- Sets the position of a change gear on a dividing head's input shaft, and is the inner face that the gear is clamped against.
- Distances run outward from the end of the fixed bearing bracket.
- Bracket: end face 42 mm across, with a 26 mm bearing bore that has no seal.
- Shaft: a shoulder at 0.5 mm, 25 mm across after its chamfer, then a 21.98 mm seat. A 6 mm key stands in the seat from 6 mm onward.
- Change gear: 22 mm bore, inner face at 12 mm.
- An M8 screw at the shaft's end, tightened to about 10 Nm, clamps the whole stack.
- The collar turns with the shaft and slides off by hand.
- Chips and coolant fall on it.
- 400 a year.

From shoulder to gear is 11.5 mm, and that is the collar's length. It is turned from free-cutting steel and blackened.

The bore is 22 mm, a sliding fit on the seat. The shaft's key begins 6 mm before the gear, so a plain ring would strike its end and never reach the shoulder. A 6 mm keyway right through the collar lets it pass.

The first 4.5 mm is a flange 42 mm in diameter. It covers the bracket's whole end face with a gap of 0.5 mm, so larger chips are kept out, and smaller ones have 8 mm to travel before they reach the open bearing. The remaining 7 mm is 34 mm in diameter and carries the gear. At the keyway's corners 2.9 mm of metal remains there.

The M8 screw pulls with about 10 / (0.2 x 0.008) = 6.3 kN. The shoulder's contact ring is about 100 mm², which gives 63 MPa, well within this steel.

The model, in FreeCAD:

```python
"""Inner collar. z runs outward along the shaft, and the bracket's end is at z = 278, not at 0."""

import FreeCAD as App
import Part
from FreeCAD import Vector

BRACKET_END = 278
CHANGE_KEY = (22, 6, 2.8)  # DIN 6885: shaft, width, depth in hub
CHANGE_GEAR = (290, 314)  # inner and outer face of the change gear; the inner one is clamped against this collar

shaft, width, depth = CHANGE_KEY
bottom, top = BRACKET_END + 0.5, CHANGE_GEAR[0]
edge = 0.5

# A turned outline (diameter, z); free corners are chamfered
INNER_COLLAR = [
    (42 - 2 * edge, bottom),
    (42, bottom + edge),
    (42, 283 - edge),
    (42 - 2 * edge, 283),
    (34, 283),
    (34, top - edge),
    (34 - 2 * edge, top),
]

outline = [*INNER_COLLAR, (shaft, top), (shaft, bottom), INNER_COLLAR[0]]
section = Part.Face(Part.makePolygon([Vector(d / 2, 0, z) for d, z in outline]))
collar = section.revolve(Vector(0, 0, 0), Vector(0, 0, 1), 360)

keyway = Part.makeBox(shaft / 2 + depth, width, top - bottom + 2, Vector(0, -width / 2, bottom - 1))

result = collar.cut(keyway)
Part.show(result)
```
